- Holds a drone's propeller down on its hub. Crews fit it in the field, by hand and then to 3 N m.
- Datum: the top of a lock-washer pair, 6.5 x 10.8 mm and 1.8 mm thick, on which it seats.
- The hub's M6 thread begins 10.3 mm below the datum. Between washers and thread lie holes of 7 mm or more.
- Two drive dowels stand 9.5 mm out of the hub. The thread may catch only once the propeller has dropped over them.
- A nylon ring with a 5.9 mm bore must stay on the shank and keep the washers with the knob.
- The crews' spanner has two 2 mm pins, 8 mm apart.
- Rain and frequent use; 3,000 a year.

Tightening an M6 thread to 3 N m gives about 3 / (0.2 x 0.006) = 2.5 kN, or 124 MPa on its 20.1 mm² stress area, and about 160 MPa with the twist of tightening. Stainless 303 yields at about 240 MPa, turns freely and stands the rain, so the knob is turned from bar in one piece and blackened.

- The shank is 19.3 mm long, so 9 mm of it enters the hub. With a propeller resting on top of the 9.5 mm dowels, the knob cannot reach the thread.
- Only the lower 12 mm is threaded. The plain part above carries the nylon ring, and it has no groove to weaken it.
- The head starts at 10 mm, to seat on the washers, and flares to 16 mm for the fingers. It is 13 mm high.
- Two holes in its top, 2.5 mm deep, are for the spanner. They are 2.2 mm wide: at 2.0 mm they would be no wider than its pins, which would have no play to enter.

CAD program (CadQuery, mm):

```python
"""Propeller knob."""

import cadquery as cq

POST_TOP = 1
SEAT_T = 3
MOTOR_Z = POST_TOP + SEAT_T
MOTOR_H = 28
DISC_T = 2
HUB_H = 6.5
CARRIER_H = 10
HUB_NOSE = (10, 8)
DOWEL_L = 16
PROP_T = 4.5
CLAMP_T = 2
KNOB_D, KNOB_STEM, KNOB_H, KNOB_FLARE, SPANNER_HOLE = 16, 10, 13, 6.5, (2.2, 2.5)  # the holes give the spanner's 2 mm pins 0.2 mm of play
KNOB_THREAD = 6
LOCK_WASHER = (6.5, 10.8, 1.8)
KNOB_BITE = DOWEL_L - HUB_H - 0.5  # less than the dowels stand out: the knob can't reach its thread while the propeller rests on top of them
DISC_Z = MOTOR_Z + MOTOR_H
HUB_Z = DISC_Z + DISC_T
CARRIER_Z = HUB_Z + HUB_H
PROP_Z = CARRIER_Z + CARRIER_H
WASHER_Z = PROP_Z + PROP_T + CLAMP_T
KNOB_Z = WASHER_Z + LOCK_WASHER[2]
KNOB_SHANK = KNOB_Z - CARRIER_Z - HUB_NOSE[1] + KNOB_BITE


def knob_outside():
    r, stem, shank = KNOB_D / 2, KNOB_STEM / 2, KNOB_THREAD / 2
    return [(shank - 0.7, -KNOB_SHANK), (shank, 0.7 - KNOB_SHANK), (shank, -0.2), (shank + 0.2, 0), (stem, 0), (stem, KNOB_H - KNOB_FLARE), (r, KNOB_H - 2), (r, KNOB_H - 0.5), (r - 0.5, KNOB_H)]


result = (
    cq.Workplane("XZ")
    .polyline([(0, -KNOB_SHANK), *knob_outside(), (0, KNOB_H)])
    .close()
    .revolve(360, (0, 0, 0), (0, 1, 0))
    .faces(">Z")
    .workplane(origin=(0, 0, KNOB_H))
    .pushPoints([(KNOB_D / 4, 0), (-KNOB_D / 4, 0)])
    .hole(SPANNER_HOLE[0], SPANNER_HOLE[1])
)
```
